- Carries the left side of a high chair's seat on the front leg, at any of seven heights.
- Datum: lock pin axis; X rear, Y up; "out" is from the chair's middle.
- Leg: leans 24°, inner face 228 out. A shoe in its track, neck 15 wide, meets the slider at 224.5 out, with 4.2 mm screws 27 and 47 up the leg.
- Lock pin 6 mm, collar 13; a 24 mm wide button rises 10 under it. A cap closes the inner end at 175 out, with screws 41 apart.
- Seat brace: 16 mm tube at X 90, Y −23, ending 221 out; the seat turns 66° on it. A screw enters from below, 213 out.
- Armrest: face 205 out; its 18.6 mm rod socket rests at X 202, Y 12. Its 4 × 18 mm blade locks 87 from the brace, at 32° and 98°.
- Load 200 N, up to 775 N in drops.
- 40,000 a year.

The slider is a lever from the leg back to the seat's hinge, so it needs stiffness at low mass. It is moulded in PA6-GF30 as a 19 mm deep arm, open toward the chair, with a 3 mm web beside the leg and 2 mm cross ribs.

A round boss of 27 mm radius houses the pin, spring and button. It has a gap underneath for the button. Two ribs on the leg side stand 15 mm apart and key the shoe, so its screws need not stop it turning.

The brace sits in a blind socket. The arm's end is cut as a cradle under the rod's socket, so weight behind the brace rests on plastic faces and not on the lock blade. Weight ahead of the brace lifts the socket off the cradle, and then only the blades on both sides hold the seat: 200 N near the tray's front, 294 mm ahead of the brace, puts about 340 N on each. A 4 mm quadrant round the brace has two slots, 4.3 mm wide, for the blade.

The pull is along the pivots. Only the brace screw's hole crosses it, and that is drilled afterwards. The estimated peak stress is 37 MPa, still to be tested.

The part in CadQuery (millimetres):

```python
"""Left slider.

Drawn as the right one, with X to the rear, and mirrored at the end: in the result the rear is at -X.
Z points outward, from 0 at the cap's face, 175 out from the chair's middle.
"""

from math import atan2, cos, degrees, hypot, radians, sin, tan
import cadquery as cq

DRAFT = 0.6
WALL = 3
RIB = 2
SMALL_PILOT = 2.8
SMALL_BOSS = 7
LARGE_PILOT, LARGE_HOLE, LARGE_BOSS = 3.3, 4.5, 8.4  # for 4.2 mm tapping screws
BLADE = (22, 40, 4)
LEAN = 24
LEG_X = 246
LEG_WIDTH = 36
PIN_HOLE = 6.5
SLIDER_X = 175
SLIDER_DEEP = 49.5
BOSS_R = 27
CAP_SCREW = 20.5
FLARE, SLIDER_TOP, SLIDER_BOTTOM, SLIDER_END, QUADRANT_R, QUADRANT = 50, 80, -34.5, 212, 100, 4
BRACE_AT = (90, -23)
BRACE_D = 16
BRACE_SCREW = 213
HINGE_AT = (202, 12)
ROD_BOSS = 18.6
TILT, TILT_BUTTON_R, TILT_BUTTON_AT = 90 - LEAN, 118, 32  # folded, the seat lies along the legs
SHOE_SCREWS = (27, 47)
SHOE_NECK = 15
SHOE_FLOAT = 0.8
SQUEEZE_WIDTH = 24
SQUEEZE_BOTTOM = -37
ARM_X = 183
ARM_WIDTH = 22
SLOPE = tan(radians(DRAFT))
QUADRANT_Z = ARM_X + ARM_WIDTH + 0.5 - SLIDER_X


def polar(radius, angle):
    return radius * cos(radians(angle)), radius * sin(radians(angle))


def span(x0, x1, y0, y1):
    """The corners of a rectangle."""
    return (x0, y0), (x1, y0), (x1, y1), (x0, y1)


def inset(points, distance):
    """Moves the sides of a counterclockwise polygon inward, keeping its corners sharp."""
    corners = []
    for i, (x, y) in enumerate(points):
        x0, y0 = points[i - 1]
        x1, y1 = points[(i + 1) % len(points)]
        a, b = atan2(y - y0, x - x0), atan2(y1 - y, x1 - x)
        k = distance / (1 + cos(a - b))
        corners.append((x - k * (sin(a) + sin(b)), y + k * (cos(a) + cos(b))))
    return corners


def drafted(points, z, amount, slope=SLOPE):
    """Extrudes a polygon along Z with draft: it narrows away from z, or widens if slope is negative."""
    root = [(x, y, z) for x, y in points]
    tip = [(x, y, z + amount) for x, y in inset(points, abs(amount) * slope)]
    sides = [(root[i - 1], root[i], tip[i], tip[i - 1]) for i in range(len(root))]
    faces = [cq.Face.makeFromWires(cq.Wire.makePolygon(loop, close=True)) for loop in (root, tip, *sides)]
    return cq.Workplane(obj=cq.Solid.makeSolid(cq.Shell.makeShell(faces)))


def cone(r, z, amount, at=(0, 0), slope=SLOPE, start=0, sweep=360):
    """A drafted disc, or a sector of one; r is its radius at z."""
    height = abs(amount)
    solid = cq.Solid.makeCone(r, r - height * slope, height, cq.Vector(*at, z), cq.Vector(0, 0, amount / height), sweep)
    return cq.Workplane(obj=solid).rotate((*at, 0), (*at, 1), start)


def slider_outline(z, amount, wall=0):
    """The arm that carries the brace, and the hinge rod on its end."""
    cradle = HINGE_AT[1] - ROD_BOSS / 2
    points = [(0, -20), (BRACE_AT[0] - 15, SLIDER_BOTTOM), (BRACE_AT[0] + 15, SLIDER_BOTTOM), (SLIDER_END, cradle - 18), (SLIDER_END, cradle), (145, cradle),
              (54, 38), (50, SLIDER_TOP), (21, SLIDER_TOP), (0, FLARE)]
    outline = drafted(inset(points, wall), z, amount)

    # round the two corners at the end of the arm
    rise = degrees(atan2(points[3][1] - points[2][1], points[3][0] - points[2][0]))
    low, high = inset(points, 5)[3:5]
    for (x, y), start, end in ((low, rise - 90, 0), (high, 0, 90)):
        (ax, ay), (bx, by) = polar(9, start), polar(9, end)
        corner = (
            cq.Workplane("XY", origin=(0, 0, z))
            .polyline([(x, y), (x + ax, y + ay), (x + ax + bx, y + ay + by), (x + bx, y + by)])
            .close()
            .extrude(amount)
        )
        outline = outline.cut(corner).union(cone(5 - wall, z, amount, (x, y), start=start, sweep=end - start))
    return outline


def make_slider(drilled=True):
    web, lip = SLIDER_DEEP - WALL, QUADRANT_Z + QUADRANT
    shoe_screws = [polar(up, 90 - LEAN) for up in SHOE_SCREWS]
    cap_screws = [(-CAP_SCREW, 0), (CAP_SCREW, 0)]

    slider = (
        slider_outline(QUADRANT_Z, SLIDER_DEEP - QUADRANT_Z)
        .union(cone(BOSS_R, QUADRANT_Z, SLIDER_DEEP - QUADRANT_Z))
        .union(cone(BOSS_R, QUADRANT_Z, -QUADRANT_Z))
    )

    # the step that rings the boss beside the leg
    step = drafted(span(-BOSS_R - 1, 0, -1.5 * BOSS_R, 1.5 * BOSS_R), SLIDER_DEEP, -5)
    slider = slider.cut(step.cut(cone(BOSS_R - 1, SLIDER_DEEP, -5, slope=-SLOPE)))

    flare = (
        cq.Workplane("YZ")
        .polyline([(FLARE, SLIDER_DEEP), (SLIDER_TOP, lip), (SLIDER_TOP, SLIDER_DEEP)])
        .close()
        .extrude(HINGE_AT[0], both=True)
    )
    slider = slider.cut(flare)

    # the quadrant, with a slot for the seat in use and one for it folded
    sector = [(0, 0), polar(2 * QUADRANT_R, TILT_BUTTON_AT - 20), (0, 2 * QUADRANT_R), polar(2 * QUADRANT_R, 120)]
    quadrant = drafted(sector, QUADRANT_Z, QUADRANT).intersect(cone(QUADRANT_R, QUADRANT_Z, QUADRANT))
    slot_r = TILT_BUTTON_R - (BLADE[0] + BLADE[1]) / 2
    slot_length, slot_width = BLADE[1] - BLADE[0] + 1.2, BLADE[2] + 0.3
    slot = drafted(
        span(slot_r - slot_length / 2, slot_r + slot_length / 2, -slot_width / 2, slot_width / 2),
        QUADRANT_Z, QUADRANT, -SLOPE,
    )
    for angle in (TILT_BUTTON_AT, TILT_BUTTON_AT + TILT):
        quadrant = quadrant.cut(slot.rotate((0, 0, 0), (0, 0, 1), angle))
    slider = slider.union(quadrant.translate((*BRACE_AT, 0)))

    # the hollow
    deep = web - QUADRANT_Z
    x, y = BRACE_AT
    hollow = (
        slider_outline(QUADRANT_Z, deep, WALL)
        .cut(cone(BOSS_R, QUADRANT_Z, deep, slope=-SLOPE))
        .cut(cone(BRACE_D / 2 + 3.4, QUADRANT_Z, deep, BRACE_AT, -SLOPE))
    )
    ribs = [span(x - BRACE_D / 2, x + BRACE_D / 2, y - BRACE_D, y), span(x - RIB / 2, x + RIB / 2, y, y + 2 * SLIDER_TOP)]
    for rib_x, rib_y in ((45, -16), (130, 0), (170, 0)):
        ribs.append(span(rib_x - RIB / 2, rib_x + RIB / 2, rib_y - 3 * SLIDER_TOP / 4, rib_y + 3 * SLIDER_TOP / 4))
    for rib in ribs:
        hollow = hollow.cut(drafted(rib, QUADRANT_Z, deep, -SLOPE))
    hollow = hollow.cut(
        cq.Workplane("YZ")
        .polyline([(FLARE - 1, web), (SLIDER_TOP, QUADRANT_Z), (SLIDER_TOP, web)])
        .close()
        .extrude(HINGE_AT[0], both=True)
    )
    core = cone(BOSS_R - WALL, 0, web).union(
        drafted(span(-SQUEEZE_WIDTH / 2 - 0.7, SQUEEZE_WIDTH / 2 + 0.7, SQUEEZE_BOTTOM, 0), 0, web)
    )
    r = (SMALL_BOSS + 0.5) / 2
    r_top = r + web * SLOPE
    for x in (-CAP_SCREW - 1, CAP_SCREW + 1):
        boss = (
            cq.Workplane("YZ", origin=(x - 1, 0, 0))
            .polyline([(-r, 0), (r, 0), (r_top, web), (-r_top, web)])
            .close()
            .extrude(2)
            .union(cone(r, 0, web, (x - 1, 0), -SLOPE, 90, 180))
            .union(cone(r, 0, web, (x + 1, 0), -SLOPE, -90, 180))
        )
        core = core.cut(boss)
    slider = slider.cut(hollow.union(core))

    for at in shoe_screws:
        slider = slider.union(cone(LARGE_BOSS / 2, web, lip - 2.5 - web, at))

    # ribs that key the shoe and bear on the leg
    keys = (
        cq.Workplane("XY", origin=(0, 0, SLIDER_DEEP))
        .transformed(rotate=(0, 0, -LEAN))
        .pushPoints([(-(SHOE_NECK + WALL) / 2, 12), ((SHOE_NECK + WALL) / 2, 12)])
        .rect(WALL, 68)
        .extrude(LEG_X - LEG_WIDTH / 2 - SHOE_FLOAT - SLIDER_X - SLIDER_DEEP)
    )
    slider = slider.union(keys)

    for at in shoe_screws:
        slider = slider.cut(cone(LARGE_PILOT / 2, SLIDER_DEEP, lip - 0.5 - SLIDER_DEEP, at))
    slider = slider.cut(cone((BRACE_D + 0.5) / 2, QUADRANT_Z, web - QUADRANT_Z, BRACE_AT))
    for at in cap_screws:
        slider = slider.cut(cone(SMALL_PILOT / 2, 0, 15, at))
        slider = slider.cut(cone(2.6, SLIDER_DEEP, 15 - SLIDER_DEEP, at))
    slider = slider.cut(cq.Workplane("XY", origin=(0, 0, web)).circle(PIN_HOLE / 2).extrude(WALL))
    if drilled:
        slider = slider.cut(
            cq.Workplane("XZ", origin=(*BRACE_AT, BRACE_SCREW - SLIDER_X)).circle(LARGE_HOLE / 2).extrude(BRACE_D)
        )
    return slider


slider_part = make_slider()

result = slider_part.mirror("YZ")
```
